This deck turns with a robot's column, roofs the drum below and carries small equipment. Datum: the turning axis, x forward, y left.

- Column: six M10 threads underneath its foot, on a 626 mm circle from 30°. Its boss, 571 mm across, passes through. A stop's root, 200 mm wide, reaches back to x = −345.
- Hung below: a cam rail, a closed ring from radius 525 to 545, six M6 on 1,063 mm from 30°.
- On top: a box on M6 at 190 × 50 mm, long side tangential, centre at radius 425, 122°; a hose bracket on M8 at (−326, −335) and (−367, −319); a zeroing gauge, M10 × 1, at radius 505, 40°.
- A 54 mm cable bundle rises at (−418, 20). It must enter from the rim, uncut. Its cover has M6 at x = −506 and −380, y = −111 and 70. A gland round the bundle, 83 mm across corners, hangs from the cover into the deck.

Fixed guards start at radius 562. A fitter may lean on the rim with 1 kN. 400 a year.

A flat ring does all of this, and most of its features are holes. I cut it by laser from 20 mm 6061-T6 and drill and tap it in a jig. In aluminium it weighs about 35 kg; in steel it would be near 100 kg, all of which the axis has to turn.

The outer diameter is 1,096 mm, 14 mm inside the guards. The 580 mm bore clears the column's boss, and a 210 mm wide recess lets the stop's root through.

Thickness comes from the threads: 20 mm gives the M8 screws two and a half diameters. Strength isn't critical. 1 kN at the rim, 235 mm outside the column's screws, gives about 15 MPa over an equal width.

The cable slot is L-shaped. The bundle slides in through a 65 mm gap at the rim, then sideways to its place, so no plug has to come off. There the slot is 84 mm wide, for the cover's gland. Once hung, the cam rail shuts the gap from below, so it goes on last: it lies loose round the drum, the bundle is led up through it and into the slot, the column is lowered, and only then is the rail screwed up from above. The edges are broken by 0.4 mm on the router, because leads and hands touch them.

The model, in FreeCAD:

```python
"""Column plate. z is up from the face that the robot stands on, so the plate's underside is at 608."""

import math
import FreeCAD as App
import Part
from FreeCAD import Vector

EDGE_BREAK = 0.4  # on cut edges that a hand meets, where the piece is too large to tumble
CLEAR = {3: 3.4, 4: 4.5, 5: 5.5, 6: 6.6, 8: 9, 10: 11, 12: 13.5, 16: 17.5, 20: 22, 24: 25}
Z = Vector(0, 0, 1)


def at(x, y, z=0, turn=0):
    return App.Placement(Vector(x, y, z), App.Rotation(Z, turn))


def evenly(count):
    return [(k + 0.5) * 360 / count for k in range(count)]


def polar(radius, angle):
    return radius * math.cos(math.radians(angle)), radius * math.sin(math.radians(angle))


def around(pcd, angles, z):
    return [Vector(*polar(pcd / 2, a), z) for a in angles]


def corners(place, length, width):
    return [place.multVec(Vector(i * length / 2, j * width / 2, 0)) for i in (-1, 1) for j in (-1, 1)]


def oblong(x0, x1, y0, y1, r=0):
    return [(x0, y0, r), (x1, y0, r), (x1, y1, r), (x0, y1, r)]


def outline(points, z):
    """A face through corners (u, v) or (u, v, radius)."""
    ends = []
    for before, here, after in zip(points[-1:] + points[:-1], points, points[1:] + points[:1]):
        p, r = Vector(here[0], here[1], z), here[2] if len(here) > 2 else 0
        if not r:
            ends.append((p,))
            continue
        a = (Vector(before[0], before[1], z) - p).normalize()
        b = (Vector(after[0], after[1], z) - p).normalize()
        half = a.getAngle(b) / 2
        run = r / math.tan(half)
        middle = p + (a + b).normalize() * (r / math.sin(half) - r)
        ends.append((p + a * run, middle, p + b * run))
    edges = []
    for here, after in zip(ends, ends[1:] + ends[:1]):
        if len(here) > 1:
            edges.append(Part.Arc(*here).toShape())
        if (after[0] - here[-1]).Length > 1e-6:
            edges.append(Part.LineSegment(here[-1], after[0]).toShape())
    return Part.Face(Part.Wire(edges))


def slab(points, z, height):
    return outline(points, z).extrude(Vector(0, 0, height))


def drilled(points, d, depth):
    """Cylinders from 1 above the points to `depth` under them."""
    return [Part.makeCylinder(d / 2, depth + 1, p - Z * depth) for p in points]


BOX_FEET = (190, 50)
STOP_R = 330
A1_NOTCH_AT = at(0, 0, 0, 40)
A1_NOTCH_R = 505
DOG_ROOT = 200
TABLE_R, TABLE_Z, TABLE_T = 548, 608, 20  # the plate's radius, the height of its underside, and its thickness
FOOT_Z = TABLE_Z + TABLE_T
TABLE_SCREWS = around(626, evenly(6), FOOT_Z)
RESOLVER_BOX = at(0, 0, 0, 122) * at(425, 0, FOOT_Z, 90)
HARNESS_R = 418
SLOT_OUTLINE = [(-TABLE_R - 20, -100), (42 - HARNESS_R, -100, 20), (42 - HARNESS_R, 62, 30), (-42 - HARNESS_R, 62, 30), (-42 - HARNESS_R, -35, 10),
                (-TABLE_R - 20, -35)]  # the harness slides in sideways
SLOT_COVER_AT = at(-HARNESS_R, 20, FOOT_Z)
SLOT_COVER_SCREWS = [SLOT_COVER_AT.multVec(Vector(u, v, 0)) for u in (-88, 38) for v in (-131, 50)]
RAIL_R = 535
RAIL_SCREWS = around(2 * RAIL_R - 7, evenly(6), FOOT_Z)
ANGLE_AT = at(-362, -366, FOOT_Z, -22)  # bracket of the first hose holder
ANGLE_SCREWS = [ANGLE_AT.multVec(Vector(u, 42, 0)) for u in (-22, 22)]
A1_GAUGE = A1_NOTCH_AT.multVec(Vector(A1_NOTCH_R, 0, FOOT_Z))
TABLE_CUTS = (drilled(TABLE_SCREWS, CLEAR[10], TABLE_T + 1) + drilled(RAIL_SCREWS, CLEAR[6], TABLE_T + 1)
              + drilled([A1_GAUGE], 10, TABLE_T + 3)
              + drilled(corners(RESOLVER_BOX, *BOX_FEET) + SLOT_COVER_SCREWS, 6, TABLE_T + 2)
              + drilled(ANGLE_SCREWS, 8, TABLE_T + 3))


def column_plate_blank():
    base = Vector(0, 0, TABLE_Z)
    plate = Part.makeCylinder(TABLE_R, TABLE_T, base).cut(Part.makeCylinder(580 / 2, TABLE_T, base))
    plate = plate.cut(slab(SLOT_OUTLINE, TABLE_Z, TABLE_T))
    plate = plate.cut(slab(oblong(-STOP_R - 20, 0, -DOG_ROOT / 2 - 5, DOG_ROOT / 2 + 5, 6), TABLE_Z, TABLE_T))  # for the stop's root
    return plate.removeSplitter()


part = column_plate_blank()
part = part.makeChamfer(EDGE_BREAK, [e for e in part.Edges if e.BoundBox.ZLength < 1])
part = part.cut(TABLE_CUTS)

result = part.removeSplitter()
Part.show(result)
```
